- Fills the middle of a quadcopter frame, where four arms meet, and stops them from sliding inward.
- Datum: frame centre, x to the side, y fore and aft.
- Each arm root ends in a slanted face on the line from (8, 9) to (12.4, 2.5) mm, mirrored into all four quarters. A 3.2 mm screw slot along the middle of the arm opens towards the key and cuts off the face's inner end. With the corners rounded, a flat 3.6 mm long is left, from (9.7, 6.5) to (11.7, 3.5). The key should almost touch all four.
- Flat plates lie above and below, 5 mm apart, and are screwed together through the arms.
- M3 screws pass at (±10, ±10) when a smaller board set is fitted.
- Load: next to nothing in flight, since the arms are clamped and screwed. In a crash it takes what is left of an inward knock. No force is set.
- Free room: x ±18, y ±18 between the arms.
- Dry outdoor use; every gram counts.
- 10,000 a year.

The four slanted faces already draw most of a hexagon, so I close it: 18 mm fore and aft, with blunt points to the sides. I pull the outline in by 0.05 mm a side in x, which leaves about 0.04 mm square to each face. The arms then go in without force, yet can hardly creep inward.

The key only bears, so it needs neither the strength nor the weight of metal. Phenolic laminate comes in 5 mm sheet, which is the gap between the plates, but its thickness varies by a few tenths of a millimetre. A key of a full 5 mm would leave no room for that: a thick one would hold the plates off the arms that they must clamp. The arms set the gap, and their own 5 mm plate can be 0.2 mm thin. So I have the sheet sanded to 4.6 ±0.1 mm, which leaves at least 0.1 mm even then. The usual 0.4 mm of play in height takes nothing from the key's hold, which is sideways. A router cuts outline and hole in one clamping, and the corners get a 1 mm radius.

An 18 x 12 mm slot in the middle takes out almost half the area and leaves a ring at least 3 mm wide. The outline also stays clear of the screws at (±10, ±10).

CAD program (build123d, mm):

```python
"""Centre key. The four arm roots butt against its slanted edges"""

import math
from build123d import *

ARM_T = 5
KEY_T = ARM_T - 0.4  # sanded to +/-0.1, so that the plates clamp the arms and not the key
KEY_X, KEY_Y, KEY_FLAT, KEY_PLAY, KEY_HOLE = 14, 9, 8, 0.05, (18, 12)


def outline(corners):
    """A face from corners (x, y), or (x, y, radius) where they are rounded."""
    points, turns = [Vector(corner[:2]) for corner in corners], []
    for k, corner in enumerate(corners):
        here, radius = points[k], corner[2] if len(corner) > 2 else 0
        back, ahead = (points[k - 1] - here).normalized(), (points[(k + 1) % len(points)] - here).normalized()
        half = math.radians(back.get_angle(ahead)) / 2
        leg, rise = radius / math.tan(half), radius / math.sin(half) - radius
        turns.append((here + back * leg, here + (back + ahead).normalized() * rise, here + ahead * leg) if radius else (here,))
    with BuildSketch() as sketch:
        with BuildLine():
            for turn, following in zip(turns, turns[1:] + turns[:1]):
                if len(turn) > 1:
                    ThreePointArc(*turn)
                Line(turn[-1], following[0])
        make_face()
    return sketch.sketch


def both_sides(half):
    """The corners of a right half, and their mirror image about Y."""
    return half + [(-x, *rest) for x, *rest in reversed(half) if x]


def both_ends(quarter):
    """The corners of a quarter that runs from the X axis to the Y axis, all the way round."""
    return both_sides([(x, -y, *rest) for x, y, *rest in reversed(quarter) if y] + quarter)


with BuildPart() as key:
    with BuildSketch():
        add(outline(both_ends([(KEY_X - KEY_PLAY, 0, 1), (KEY_FLAT - KEY_PLAY, KEY_Y, 1)])))
        SlotOverall(*KEY_HOLE, mode=Mode.SUBTRACT)
    extrude(amount=KEY_T)

result = key.part
```
